In a rotary table the worm shaft must swing out of its wheel, so that the table can spin by hand. The shaft runs in this sleeve, which turns in the body.

Distances are from the sleeve's inner end.

- Body bore: 35 mm, ending in a flat face at 65 mm. In mesh its axis lies 3 mm below the shaft's.
- Shaft: 14.97 mm. Thrust bearings, 28 mm across, press on both ends of the sleeve, at 0 and 81 mm, with up to 890 N.
- To disengage, the shaft must move 3 mm sideways, away from the wheel.
- Body fittings: oiler above at 34 mm; 5 mm wide key tongue from the side at 39 mm, its tip 14.2 mm from the bore's axis; M6 lock screw above at 48 mm; M4 stop screw from the side at 57 mm, 11.5 mm below the axis, its tip 9.5 mm out.
- A collar threaded M35 x 1.5 bears on the body's face.
- A ring with a 28.5 mm bore, concentric with the shaft, seats at 74.5 mm. Its two M3 screws lie 17 mm from the shaft's axis, in mesh 20 degrees either side of straight below it, and reach 7 mm into the sleeve.
- 1,500 a year.

The 3 mm between the two axes sets the eccentricity, and a quarter turn changes it from height into sideways movement. Grey iron is a good plain bearing for a steel shaft, and the sleeve is turned and then bored off centre.

A single flat, milled 9.5 mm from the axis, gives both stops: it meets the stop screw's tip in mesh and the screw's side after 90 degrees. Only 2 mm of wall remains between flat and bore.

The key's groove is 28 mm in diameter and leaves 3.5 mm at the thin side. The lock screw presses in a groove 34 mm in diameter, so its marks stay below the running surface. Both grooves go all round, so the sleeve can turn.

A 3 mm hole leads oil to the shaft. The outer end carries the collar's thread, then a spigot turned about the shaft's axis, so that the ring runs true with the shaft. Two M3 holes in the shoulder hold the ring.

CAD program (CadQuery, mm):

```python
"""Carrier. Its origin is on the outside's axis, at the inner end; the shaft's bore lies toward +y.

Constants that end in _Y, _AT or _END count from the table's axis, 31 mm before the inner end.
"""

from math import cos, radians, sin, tan
import cadquery as cq

EDGE = 0.5  # usual chamfer
PLAY = 0.03  # running fits, off the shaft
SLIP = 0.05  # rings that are set by hand, off the shaft
GAP = 0.2  # between faces that pass each other
PITCH = {3: 0.5, 4: 0.7, 5: 0.8, 6: 1, 8: 1.25, 10: 1.5, 14: 1, 24: 1.5, 35: 1.5}
THROW = 3
BOSS_END = 96
CARRIER_D = 35
LOCK_Y = 79
BOSS_OILER_Y = 65
STOP_Y = 88
STOP_FLAT = 9.5
KEEP_Y = 70
KEEP_FLATS = 5
NEEDLES_AT = 27
CAGE_T = 2
RACE_T = 1
NEEDLES_T = CAGE_T + 2 * RACE_T
CARRIER_AT = NEEDLES_AT + NEEDLES_T
JOURNAL_D = 15
RING_AT = 105.5
SPIGOT_D, CARRIER_NOSE_D, CARRIER_END = 28.5, 32.5, 112  # the spigot is trimmed to the nose's diameter, so that the collar passes
LOCK_GROOVE_W, LOCK_GROOVE_D, KEEP_GROOVE_D, STOP_SLOT_W, CARRIER_OIL_D = 7, 34, 28, 6, 3
COLLAR_RELIEF = 3
RING_BOLT_R = 17
RING_BOLT_ANGLES = (250, 290)
RING_BOLT_TAP = 8.5


def polar(r, angle):
    return r * cos(radians(angle)), r * sin(radians(angle))


def tapped(m, depth, point=140):
    """A blind thread, drilled two pitches deeper."""
    drill_r, drill_depth = (m - PITCH[m]) / 2, depth + 2 * PITCH[m]
    tip = drill_depth + drill_r / tan(radians(point / 2))
    return (
        cq.Workplane("XZ")
        .polyline([(0, 0), (m / 2, 0), (m / 2, -depth), (drill_r, -depth), (drill_r, -drill_depth), (0, -tip)])
        .close()
        .revolve(360, (0, 0, 0), (0, 1, 0))
    )


def relief_d(m):
    return m - 1.5 * PITCH[m]


CARRIER_L = CARRIER_END - CARRIER_AT
CARRIER_THREAD_Z = BOSS_END + EDGE - CARRIER_AT
CARRIER_GROOVES = [(KEEP_GROOVE_D, KEEP_Y - KEEP_FLATS / 2 - CARRIER_AT, KEEP_FLATS + GAP), (LOCK_GROOVE_D, LOCK_Y - LOCK_GROOVE_W / 2 - CARRIER_AT, LOCK_GROOVE_W),
                   (relief_d(CARRIER_D), CARRIER_THREAD_Z - COLLAR_RELIEF, COLLAR_RELIEF)]  # (diameter, start, width)

d, shoulder, end = CARRIER_D - PLAY, RING_AT - CARRIER_AT, CARRIER_L
carrier = (
    cq.Workplane("XY")
    .circle(d / 2)
    .extrude(shoulder)
    .faces("<Z").edges().chamfer(EDGE)
    .faces(">Z").edges().chamfer(2 * EDGE)
)
nose = (
    cq.Workplane("XY", origin=(0, 0, shoulder))
    .circle(CARRIER_NOSE_D / 2)
    .extrude(end - shoulder)
    .faces(">Z").edges().chamfer(EDGE)
)
carrier = carrier.union(nose)

for groove_d, z, width in CARRIER_GROOVES:
    carrier = carrier.cut(cq.Workplane("XY", origin=(0, 0, z)).circle(d).circle(groove_d / 2).extrude(width))

# spigot
r = (SPIGOT_D - SLIP) / 2
carrier = carrier.cut(
    cq.Workplane("XZ", origin=(0, THROW, 0))
    .polyline([(r, shoulder), (d, shoulder), (d, end), (r - EDGE, end), (r, end - EDGE)])
    .close()
    .revolve(360, (0, 0, 0), (0, 1, 0))
)

carrier = (
    carrier.faces(">Z")
    .workplane(origin=(0, THROW, end))
    .cskHole(JOURNAL_D, JOURNAL_D + 2 * EDGE, 90)
)

# the cut-away stops the swing both ways
carrier = carrier.cut(
    cq.Workplane("XY", origin=(STOP_FLAT, 0, STOP_Y - CARRIER_AT))
    .box(d, d, STOP_SLOT_W, centered=(False, True, True))
)

for angle in RING_BOLT_ANGLES:
    x, y = polar(RING_BOLT_R, angle)
    carrier = carrier.cut(tapped(3, RING_BOLT_TAP).translate((x, THROW + y, shoulder)))

# leads from the boss's oiler to the shaft's journal
carrier = carrier.cut(
    cq.Workplane("XZ", origin=(0, 0, BOSS_OILER_Y - CARRIER_AT))
    .circle(CARRIER_OIL_D / 2)
    .extrude(-d)
)

result = carrier
```
